Design the cup that encloses a vacuum gauge's electrodes and holds its plug-on electronics unit. Heights are from the underside.
- Neck, below: 18 mm shoulder at 0, 16.95 mm spigot reaching up to 5 mm, welded from inside.
- Header, on top: a 26.35 mm rim from 25 to 26 mm, welded from above; under it a 24.8 mm disc down to 22.5 mm. Electrodes hang within a 20 mm circle to 7 mm.
- Unit: slides on from above with a 30 mm bore, stops at 20.5 mm; 28.5 mm bore above that.
- Guide pin in the unit: 2 mm, at 11.75 mm when home, its end 14.25 mm from the axis. It must engage 9 mm before home.
- Lock: an M5 screw with a 3.8 mm tip, axis at 6.5 mm, pushes with 1.6 kN and must draw the unit down.
- 150 N sideways at 112 mm; 2 bar absolute inside; 130 C bake; clean vacuum side.
- 2,000 a year.

One sideways screw has to pull the unit down, so the chamber has a groove with 45 degree flanks. The groove is centred at 6.2 mm, 0.3 mm under the screw's axis, so the tip bears on the upper flank only and draws the unit onto the shoulder at 20.5 mm.

The groove is 1.1 mm deep. Behind it the bore narrows from 25.6 to 22 mm, which leaves 2.9 mm of wall where the wider bore would leave 1.1. Even so, the peak under the screw is estimated at 181 MPa. That is above the 102 I allow for soft 304L's yield of 170, and above the yield itself: a cup of soft bar would carry only 1.6 kN x 102 / 181 = 0.9 kN. So the cup is turned from cold-drawn 304L bar with a yield of at least 350 MPa, of which the same share is 210, and the neck weld, 2.5 mm from that wall, is made by laser so that its heat does not soften it. The screw may be tightened to 0.2 x 1.6 kN x 5 mm = 1.6 N m and no further, and I ask the unit's designer to state that limit in the unit's instructions. The side load would bring a neck weld 1 mm deep to 150 N x 107 mm / (π x 8.5² x 1 mm³) = 71 MPa in shear, where I allow 102 / √3 = 59, since the weld itself is soft whatever the bar. So that weld goes 1.3 mm deep, which brings it to 54 MPa.

The body is turned from 304L, which welds to neck and header and stands the bake. Above the shoulder a 28 mm lip clears the unit and leaves 0.8 mm of wall to fuse with the header. A milled notch, 2.1 mm wide, runs 10.5 mm down from the shoulder, so the guide pin enters 9.75 mm before home and never bottoms.

The part in OpenSCAD (millimetres):

```openscad
// Chamber.
// Cold-drawn 304L bar, yield at least 350 MPa; lock screw to 1.6 N m at most.
// The neck is laser welded from inside, 1.3 deep.

$fn = 192;

SPIGOT_D = 17;
CHAMBER_D = 29.95;
CHAMBER_BORE = 25.6;
CHAMBER_H = 26;
CHAMBER_FLOOR = 5;
LIP_D = 28;  // the chamber's weld lip; the shoulder under it is the sensor's stop
LIP_H = 5.5;
GROOVE_H = 6.2;
GROOVE_W = 4;
GROOVE_DEEP = 1.1;
BELT_BORE = 22;  // floor and wall are thick under the lock screw
BELT_H = 13;
NOTCH_W = 2.1;  // guide notch
NOTCH_DEEP = 0.9;
NOTCH_L = 16;
HEADER_SEAT_D = 26.4;
HEADER_H = 3.5;
HEADER_T = 2.5;
CHAMFER = 0.2;

r = CHAMBER_D / 2;
eps = 0.01;

module body() {
    shoulder = CHAMBER_H - LIP_H;
    seat = CHAMBER_H - (HEADER_H - HEADER_T);

    rotate_extrude()
        polygon([
            [SPIGOT_D / 2, 0],
            [r - CHAMFER, 0],
            [r, CHAMFER],
            // lock groove with 45 degree flanks
            [r, GROOVE_H - GROOVE_W / 2 - GROOVE_DEEP],
            [r - GROOVE_DEEP, GROOVE_H - GROOVE_W / 2],
            [r - GROOVE_DEEP, GROOVE_H + GROOVE_W / 2],
            [r, GROOVE_H + GROOVE_W / 2 + GROOVE_DEEP],
            // shoulder and weld lip
            [r, shoulder - CHAMFER],
            [r - CHAMFER, shoulder],
            [LIP_D / 2, shoulder],
            [LIP_D / 2, CHAMBER_H],
            // header seat and stepped bore
            [HEADER_SEAT_D / 2, CHAMBER_H],
            [HEADER_SEAT_D / 2, seat],
            [CHAMBER_BORE / 2, seat],
            [CHAMBER_BORE / 2, BELT_H],
            [BELT_BORE / 2, BELT_H],
            [BELT_BORE / 2, CHAMBER_FLOOR],
            [SPIGOT_D / 2, CHAMBER_FLOOR]
        ]);
}

module guide_notch() {
    translate([0, r + eps, CHAMBER_H])
        rotate([90, 0, 0])
            linear_extrude(NOTCH_DEEP + eps)
                hull()
                    for (s = [-1, 1])
                        translate([0, s * (NOTCH_L - NOTCH_W / 2)])
                            circle(d = NOTCH_W);
}

difference() {
    body();
    guide_notch();
}
```
